The outer half of a guide robot's fixed arm is a white shell, and this is it. It meets a translucent inner half at a flat seam. That half's rim is 400 mm long and 80 wide, blunt at the top and drawn out to a slim curve over the lower 220 mm. On the centre line, 52 and 340 mm from the top end, 8 mm metal noses come through the inner half and end level with the seam; an M4 screw reaches 7 mm beyond each. The shell may stand out up to 45 mm from the seam. Visitors may hang on an arm with 200 N. Robots have a left and a right arm, so 2,000 shells a year are needed.

Seen from outside, the arm is symmetrical about its centre line, so one mould can serve left and right. I choose injection-moulded ABS, white right through, with a 2.5 mm wall. Along the sides of the slim lower end, the wall thins to about 1.8 mm near the seam.

The shell is 21.5 mm deep. Its sides curve inward all the way from the seam, so it leaves the tool freely. No fastener shows: two bosses inside carry brass M4 inserts, whose 8 mm flanges end at the seam and seat on the metal noses. Each screw pulls brass against metal and doesn't squeeze the plastic. Bores of 5 mm, the inserts' own size, would leave the inserts nothing to grip, so the bores are 4.8 mm at the boss's tip and taper to about 4.6 mm at the insert's end.

With 200 N on the arm, each insert passes 100 N sideways into its boss. On the 5 x 7.2 mm behind its flange that is 2.8 MPa. A rib runs from each boss towards the nearer end of the arm. It is 1.2 mm thick at its free edge and about 1.5 mm at the wall, to limit sink marks on the face. The bosses' own walls are about 2.7 mm thick at the foot, more than the shell's 2.5 mm. On the full shell they would gather plastic 3.2 mm thick, and mark the face. So each foot has a groove round it in the inside of the shell, 2 mm wide and 0.8 mm deep, and the bore sinks as far into the shell. That leaves 1.7 mm of shell there, 2.8 mm where the boss's wall meets it, and 2.9 mm at the thickest spot, where the rib joins them. The rib crosses the groove at its full height. If it alone passed on the 100 N, which acts 7 mm off its middle, it would see about 16 MPa, and ABS yields near 40 MPa.

The model, in FreeCAD:

```python
"""Arm cover. X runs down the arm from its top end, and Z outward from the seam."""

import math
import FreeCAD as App
import Part
from FreeCAD import Vector


def tan(degrees):
    return math.tan(math.radians(degrees))


ARM_WALL = 2.5
PIN_DRAFT = 0.6
BOSS_D, INSERT, INSERT_FLANGE = 9.4, (5, 8), (8, 0.8)  # boss for an M4 heat-set insert, whose flange takes the clamping force

ARM_L = 400
ARM_HALF = 40
ARM_SCREWS = (52, 340)
FOOT_RELIEF = (14, 0.8)  # round and inside each boss's foot the shell is thinner, against sink marks: across, deep
ARM_COVER_ROWS = [(-3, -0.1), (4, 0.3), (11, 4), (17, 13), (20.5, 26), (21.5, 35)]  # height, step in from the outline


def bisect(values, at):
    """The index just past the last of the rising values that is not above the given one."""
    low, high = 0, len(values)
    while low < high:
        middle = (low + high) // 2
        if at < values[middle]:
            high = middle
        else:
            low = middle + 1
    return low


def resampled(rows, count):
    """Rows at even steps, on curves that pass through the given ones and never overshoot them."""
    steps = [math.hypot(b[0] - a[0], max(abs(v - u) for u, v in zip(a[1:4], b[1:4]))) for a, b in zip(rows, rows[1:])]
    rates = [[(v - u) / h for u, v in zip(a, b)] for a, b, h in zip(rows, rows[1:], steps)]
    slopes = [rates[0], *([2 * p * q / (p + q) if p * q > 0 else 0 for p, q in zip(a, b)] for a, b in zip(rates, rates[1:])), rates[-1]]
    run, out = [0], []
    for h in steps:
        run.append(run[-1] + h)
    for s in (run[-1] * i / (count - 1) for i in range(count)):
        k = min(bisect(run, s), len(steps)) - 1
        h, t = steps[k], (s - run[k]) / steps[k]
        out.append([(1 + 2 * t) * (1 - t) ** 2 * a + t * (1 - t) ** 2 * h * p + t * t * (3 - 2 * t) * b + t * t * (t - 1) * h * q
                    for a, b, p, q in zip(rows[k], rows[k + 1], slopes[k], slopes[k + 1])])
    return out


def read_off(curve, at):
    """The value of a curve of rising (place, value) pairs."""
    k = min(max(bisect([p[0] for p in curve], at), 1), len(curve) - 1)
    (a, u), (b, v) = curve[k - 1], curve[k]
    return u + (v - u) * (at - a) / (b - a)


def inset_rows(rows, wall, count):
    """The rows of the surface that lies one wall further in; it ends one wall below the last row."""
    if not wall:
        return resampled(rows, count)
    fine = resampled(rows, 8 * (count - 1) + 1)
    near = [(fine[max(k - 1, 0)], fine[min(k + 1, len(fine) - 1)]) for k in range(len(fine))]
    curves = []
    for column, way in ((1, wall), (2, -wall), (3, -wall)):
        tilts = [math.atan2(b[column] - a[column], b[0] - a[0]) for a, b in near]
        curves.append([(row[0] - way * math.sin(t), row[column] + way * math.cos(t)) for row, t in zip(fine, tilts)])
    levels = [p[0] for p in curves[2][::8]]
    levels = [levels[0] + (z - levels[0]) * (rows[-1][0] - wall - levels[0]) / (levels[-1] - levels[0]) for z in levels]
    rest = [[(row[0], row[column]) for row in fine] for column in range(1, len(rows[0]))]
    out = []
    for z in levels:
        inner, outer = [read_off(c, z) for c in curves], [read_off(c, z) for c in rest]
        gaps = [abs(a - b) for a, b in zip(inner, outer)]
        corners = [max(r - gap, 1) for r, gap in zip(outer[3:], (gaps[0], gaps[2], gaps[1], gaps[2]))]
        out.append((z, *inner, *corners))
    return out


def quadrant(start, corner, end, fullness=math.sqrt(0.5)):
    curve = Part.BezierCurve()
    curve.setPoles([start, corner, end])
    curve.setWeight(2, fullness)
    return curve.toShape()


def rounded_section(z, rear, front, half, rear_x, rear_y, front_x, front_y):
    """A level section with four elliptic corners."""
    left = [[(front, half - front_y), (front, half), (front - front_x, half)],
            [(rear + rear_x, half), (rear, half), (rear, half - rear_y)]]
    corners = [[Vector(x, y, z) for x, y in c] for c in left] + [[Vector(x, -y, z) for x, y in c[::-1]] for c in left[::-1]]
    edges = []
    for a, b in zip(corners, corners[1:] + corners[:1]):
        edges += [quadrant(*a), Part.LineSegment(a[2], b[0]).toShape()]
    return Part.Wire(edges)


def lofted(rows, wall=0, count=24):
    return Part.makeLoft([rounded_section(*row) for row in inset_rows(rows, wall, count)], True, False, False, 8)


def arm_body(steps, wall=0):
    rows = [(z, step, ARM_L - step, ARM_HALF - step, 46 - step, ARM_HALF - step - 2, 220 - 2 * step, ARM_HALF - step - 2) for z, step in steps]
    return lofted(rows, wall)


def pin(x, y, start, end, d, draft=PIN_DRAFT):
    """A drafted round along z: d across at start, growing toward end."""
    length = end - start
    return Part.makeCone(d / 2, d / 2 + length * tan(draft), length, Vector(x, y, start))


def insert_hole(x, y, mouth, end):
    """The bore as its core pin leaves it, from the face of the insert's flange; it is narrower than the insert, which melts its way in."""
    return pin(x, y, mouth, end, INSERT[0] - 0.2, -PIN_DRAFT)


def boss(x, y, tip, root):
    """A boss that stands on the wall at root and is cored down to it; the flange of its insert stands proud, and ends at tip."""
    return pin(x, y, tip + INSERT_FLANGE[1], root, BOSS_D).cut(insert_hole(x, y, tip, root))


def rib(start, end, tip, root, thickness=1.6):
    """A drafted rib along x between two places, from its free edge at tip to the wall."""
    low, high = min(start, end), max(start, end)
    sections = []
    for z in (tip, root):
        grown = (z - tip) * tan(PIN_DRAFT)
        x1, x2, y = low - grown, high + grown, thickness / 2 + grown
        sections.append(Part.makePolygon([Vector(x1, -y, z), Vector(x2, -y, z), Vector(x2, y, z), Vector(x1, y, z), Vector(x1, -y, z)]))
    return Part.makeLoft(sections, True, True)


bosses = [boss(s, 0, 0, 30) for s in ARM_SCREWS]
bosses += [rib(s + way * 4, s + way * 70, 3, 30, 1.2) for s, way in zip(ARM_SCREWS, (-1, 1))]  # from each boss to the nearer end

across, deep = FOOT_RELIEF
thinned = arm_body(ARM_COVER_ROWS, ARM_WALL - deep)  # the grooves' floors follow the skin
grooves = []
for s, turn in zip(ARM_SCREWS, (180, 0)):  # turned so that the seam of each round lies within the rib
    relief = pin(s, 0, 10, 30, across, -PIN_DRAFT)
    relief.rotate(Vector(s, 0, 0), Vector(0, 0, 1), turn)
    grooves.append(thinned.common(relief))
room = arm_body(ARM_COVER_ROWS, ARM_WALL).fuse(grooves)

keep = Part.makeBox(3000, 3000, 2000, Vector(-1500, -1500, 0))
cover = arm_body(ARM_COVER_ROWS).common(keep).cut(room.cut(bosses))

result = cover
Part.show(result)
```
